This is the visible housing of a desk stand whose head turns a phone. Heights are from the desk, positions from the upright turning axis, front is −y.

- Holds two stacked 6802 bearings (24 mm outside, 5 mm wide each) from z = 55 to 65. A 34 mm turntable runs above them.
- Gearmotor, 32 mm across, hangs from z = 51 by two 2.6 mm tapping screws at y = ±21.
- Board, 28 × 30 × 1.2 mm, slides up from below and stands at y = −29.2, lower edge at z = 31.
- Button, 7.7 × 13.7 mm upright oval, at the front, z = 48.6.
- Trim rim, 47.5 × 78.9 mm oval, sits at z = 70.4. The top plate's 4.6 mm bosses reach down to z = 66.2 at y = ±31, and their 2.2 mm screws come from below.
- Base closes at z = 4.5, 92 mm across, with four 2.2 mm screws at radius 37.5, at 25, 145, 215 and 335 degrees. Its pillars meet the housing's bosses at z = 9.6.
- A 20 N push, 177 mm up, reaches the bearings.
- Indoors; 100,000 a year.

Bearings, motor and board all need seats in one piece, so I mould it in ABS, cored from the wide lower end. One slide makes the button's hole, with 0.2 mm round the button.

The wall is 2.6 mm measured level, which leaves about 2.35 mm square to its surface where the flanks slope most. It flares from a 49.6 × 81 mm oval at the top, long enough for the board to stand in front of the motor, to a 93 mm circle at the seam.

The push gives 20 N × 117 mm = 2.3 N m, or about 470 N on each bearing at 5 mm centres. Their seat is a 24.25 mm bore with nine ribs, whose crests are 0.15 mm under the bearing's size. They crush as it is pressed in, so moulding scatter doesn't loosen the fit. A ledge below stops the stack.

Motor posts hang from the deck, two grooves guide the board, and four bosses run out into the wall.

The model, in build123d:

```python
"""Bell."""

from math import cos, radians, sin, tan
from build123d import *

DRAFT, FINE = 1.0, 0.6  # degrees on walls; on ribs, bosses and guides
WALL, RIB, SHELL = 2.0, 1.2, 2.6  # usual wall, rib, and this housing's outer wall
SMALL_PILOT = 1.7
SMALL_CLEAR = 2.5
SMALL_BOSS = 4.6
LARGE_PILOT, LARGE_BOSS, LARGE_DEPTH = 2.0, 5.4, 8  # for 2.6 mm tapping screws
BELL_ROWS = [(4.5, 46.5, 46.5), (8, 46.1, 46.1), (14, 44.4, 45.3), (22, 41.1, 44.2), (32, 36.4, 43.1), (44, 31.5, 42.1), (55, 28.3, 41.4), (65, 26.3, 40.9), (74.7, 24.8, 40.5)]
SEAM_Z, BASE_R = BELL_ROWS[0][:2]
LIP_Z, TOP_A, TOP_B = BELL_ROWS[-1]
LIP_ROUND = 0.4
OVAL_TURN = 6  # the flanks of the oval turn through this angle each way
DECK_Z = 70.4
WELL_R, WELL_Z, WELL_WALL = 17.5, 65, 1.8  # sunk seat of the turntable
BOSS_R, BOSS_ANGLES, BOSS_Z, BOSS_CORED = 37.5, (25, 145, 215, 335), 9.6, 13  # screws of the base
RIM_Z = 75
RIM_OUT = 1.0
PLATE_SCREW_Y, CUP_Z, CUP_FLOOR, CUP_D = 31, 66.2, 1.7, 8
BUTTON_Z = 48.6
BUTTON_W = 7.7
BUTTON_H = 13.7
BUTTON_PLAY = 0.2
BUTTON_FLANGE_Y = -38.65
BOARD_W, BOARD_H, BOARD_T, BOARD_Y, BOARD_Z = 28, 30, 1.2, -28.6, 31
GROOVE_DEPTH, GROOVE_PLAY, GROOVE_Z, BOARD_STOP_X, BOARD_STOP_PLAY = 1.2, 0.1, 42, 8, 0.5
MOTOR_Z = 51
EAR_Y = 21
BEARING_D = 24
BEARING_W = 5
BEARING_RING = 1.44
BEARING_PRESS = 0.15
SEAT_Z, LEDGE_T = WELL_Z - 2 * BEARING_W, 1.6
CRUSH_RIBS = 9
CRUSH_W = 2.4


def lean(height, angle=FINE):
    return height * tan(radians(angle))


def polar(r, angle):
    return r * cos(radians(angle)), r * sin(radians(angle))


def level(z):
    return Plane.XY.offset(z)


def outline(points, plane=Plane.XZ):
    with BuildSketch(plane) as sketch:
        with BuildLine():
            Polyline(*points, close=True)
        make_face()
    return sketch.sketch


def oval(a, b, plane, turn=OVAL_TURN, half=False):
    """Four tangent arcs, 2a wide and 2b long; half: only what lies at +x."""
    t = radians(turn)
    shift = (b - a) / (1 - 1 / cos(t) + tan(t))
    x, y = (a + shift) * cos(t) - shift, (a + shift) * sin(t)
    with BuildSketch(plane) as sketch:
        with BuildLine():
            ThreePointArc((x, -y), (a, 0), (x, y))
            if half:
                RadiusArc((x, y), (0, b), shift * tan(t) - b)
                Line((0, b), (0, -b))
                RadiusArc((0, -b), (x, -y), shift * tan(t) - b)
            else:
                ThreePointArc((x, y), (0, b), (-x, y))
                ThreePointArc((-x, y), (-a, 0), (-x, -y))
                ThreePointArc((-x, -y), (0, -b), (x, -y))
        make_face()
    return sketch.sketch


def top_oval(inset, z):
    return oval(TOP_A - inset, TOP_B - inset, level(z))


def peg(d, root, tip, draft=FINE, mode=Mode.ADD):
    """A round boss or cored hole, d across at the height root, that narrows toward tip."""
    height = abs(tip - root)
    radii = (d / 2, d / 2 - lean(height, draft))[:: 1 if tip > root else -1]
    with Locations((0, 0, (root + tip) / 2)):
        Cone(*radii, height, mode=mode) if draft else Cylinder(d / 2, height, mode=mode)


def bore(d, mouth, floor, draft=0):
    peg(d, mouth, floor, draft, Mode.SUBTRACT)


def lead_in(d, mouth, way, size=0.3):
    """A chamfer at the mouth of a hole that runs up (1) or down (-1) from there."""
    bore(d + 2 * size, mouth, mouth + way * (size + 0.1), 45)


def block(x0, x1, y0, y1, root, tip, draft=FINE, mode=Mode.ADD):
    """A rib or pocket with these sizes at the height root, that narrows toward tip."""
    extrude(outline([(x0, y0), (x1, y0), (x1, y1), (x0, y1)], level(root)), amount=tip - root, taper=draft, mode=mode)


def corners(builder, z, *radii):
    """The level edges at the height z; with radii, only the circles of those sizes."""
    flat = [e for e in builder.edges() if all(abs((e @ t).Z - z) < 0.001 for t in (0, 0.3, 0.7))]
    return [e for e in flat if not radii or e.geom_type == GeomType.CIRCLE and any(abs(e.radius - r) < 0.15 for r in radii)]


def bell_room():
    """The hollow of the bell, less all that stands in it."""
    under = DECK_Z - SHELL
    middle = BOARD_Y - BOARD_T / 2
    with BuildPart() as room:
        loft([oval(a - SHELL, b - SHELL, level(z)) for z, a, b in BELL_ROWS])
        split(bisect_by=level(under), keep=Keep.BOTTOM)
        bore(2 * (WELL_R + WELL_WALL), under, WELL_Z - WALL, DRAFT)
        bore(BEARING_D + 2 * SHELL, WELL_Z - WALL, SEAT_Z - LEDGE_T, DRAFT)
        with GridLocations(0, 2 * EAR_Y, 1, 2):  # gearmotor posts
            bore(LARGE_BOSS + 0.3, under, MOTOR_Z, FINE)
        with GridLocations(0, 2 * PLATE_SCREW_Y, 1, 2):
            bore(CUP_D, under, CUP_Z - CUP_FLOOR, DRAFT)
        with Locations(*[polar(BOSS_R, a) for a in BOSS_ANGLES]):  # bosses for the base's screws, which run out in the wall
            bore(SMALL_BOSS + 2 * lean(MOTOR_Z - BOSS_Z), MOTOR_Z, BOSS_Z, FINE)
        with BuildSketch(level(BOSS_Z + 2.5)):
            with Locations(*[Rot(Z=a) * Pos(BOSS_R + 4, 0) for a in BOSS_ANGLES]):
                Rectangle(8, RIB - 0.2)
        extrude(amount=25, taper=-FINE, mode=Mode.SUBTRACT)
        inner, edge, reach = BOARD_W / 2 - GROOVE_DEPTH, BOARD_W / 2 + GROOVE_PLAY, BASE_R - 10
        gap = BOARD_T / 2 + lean(under - GROOVE_Z)
        guide = [(inner + 0.3, -gap - 0.1), (edge + 0.3, -gap - 0.1), (edge + 0.3, gap + 0.1), (inner + 0.3, gap + 0.1), (inner + 0.3, gap + 1.1), (edge + 1.3, gap + 1.1), (edge + 1.3, -gap - 0.1), (reach, -gap - 0.1), (reach, -gap - 1.1), (inner + 0.3, -gap - 1.1)]
        for side in (1, -1):  # grooves and stops for the board
            extrude(outline([(side * x, middle + y) for x, y in guide], level(GROOVE_Z)), amount=under - GROOVE_Z, dir=(0, 0, 1), taper=-FINE, mode=Mode.SUBTRACT)
            block(side * BOARD_STOP_X - 0.7, side * BOARD_STOP_X + 0.7, middle - 2, middle + 2, under, BOARD_Z + BOARD_H + BOARD_STOP_PLAY, mode=Mode.SUBTRACT)
    return room.part


def crush_ribs(crest, root, z0, z1, draft=0):
    """Ribs between two diameters, led in at z1; with draft they rise toward z0."""
    back = 1 if root > crest else -1
    with BuildPart() as ribs:
        revolve(outline([(root / 2, z0), (crest / 2 - back * lean(0.95 * abs(z1 - z0), draft), z0), (crest / 2, z1 + (z0 - z1) / 20), (crest / 2 + back * 0.3, z1), (root / 2, z1)]), Axis.Z)
        with BuildSketch(level(z0)):
            with PolarLocations(crest / 2, CRUSH_RIBS, 90):
                Rectangle(WALL, CRUSH_W)
        extrude(amount=z1 - z0, mode=Mode.INTERSECT)
    return ribs.part


def button_hole():
    """Through the whole wall, from a little inside it."""
    with BuildPart() as hole:
        with BuildSketch(Plane.XZ.offset(-BUTTON_FLANGE_Y - 1)):
            with Locations((0, BUTTON_Z)):
                SlotOverall(BUTTON_H + 2 * BUTTON_PLAY, BUTTON_W + 2 * BUTTON_PLAY, rotation=90)
        extrude(amount=BASE_R)
    return hole.part


with BuildPart() as bell:
    loft([oval(a, b, level(z)) for z, a, b in BELL_ROWS])
    fillet(corners(bell, LIP_Z), LIP_ROUND)
    add(bell_room(), mode=Mode.SUBTRACT)
    loft([top_oval(RIM_OUT, DECK_Z), top_oval(RIM_OUT - lean(RIM_Z - DECK_Z), RIM_Z)], mode=Mode.SUBTRACT)
    bore(2 * WELL_R, DECK_Z, WELL_Z, DRAFT)
    bore(BEARING_D + 0.25, WELL_Z, SEAT_Z, FINE)
    add(crush_ribs(BEARING_D - BEARING_PRESS, BEARING_D + 1, SEAT_Z, WELL_Z))
    lead_in(BEARING_D + 0.25, WELL_Z, -1)
    bore(BEARING_D - 2 * BEARING_RING + 0.4, SEAT_Z, SEAT_Z - LEDGE_T, DRAFT)
    with GridLocations(0, 2 * EAR_Y, 1, 2):
        bore(LARGE_PILOT + 0.05, MOTOR_Z, MOTOR_Z + LARGE_DEPTH, FINE)
        lead_in(LARGE_PILOT, MOTOR_Z, 1)
        bore(3.2, DECK_Z, MOTOR_Z + LARGE_DEPTH + RIB, DRAFT)
    with GridLocations(0, 2 * PLATE_SCREW_Y, 1, 2):
        bore(SMALL_BOSS + 0.4, DECK_Z, CUP_Z, DRAFT)
        bore(SMALL_CLEAR, CUP_Z, CUP_Z - CUP_FLOOR)
    with Locations(*[polar(BOSS_R, a) for a in BOSS_ANGLES]):
        bore(SMALL_PILOT + 0.05, BOSS_Z, BOSS_Z + BOSS_CORED, FINE)
        lead_in(SMALL_PILOT, BOSS_Z, 1)
    add(button_hole(), mode=Mode.SUBTRACT)

result = bell.part
```
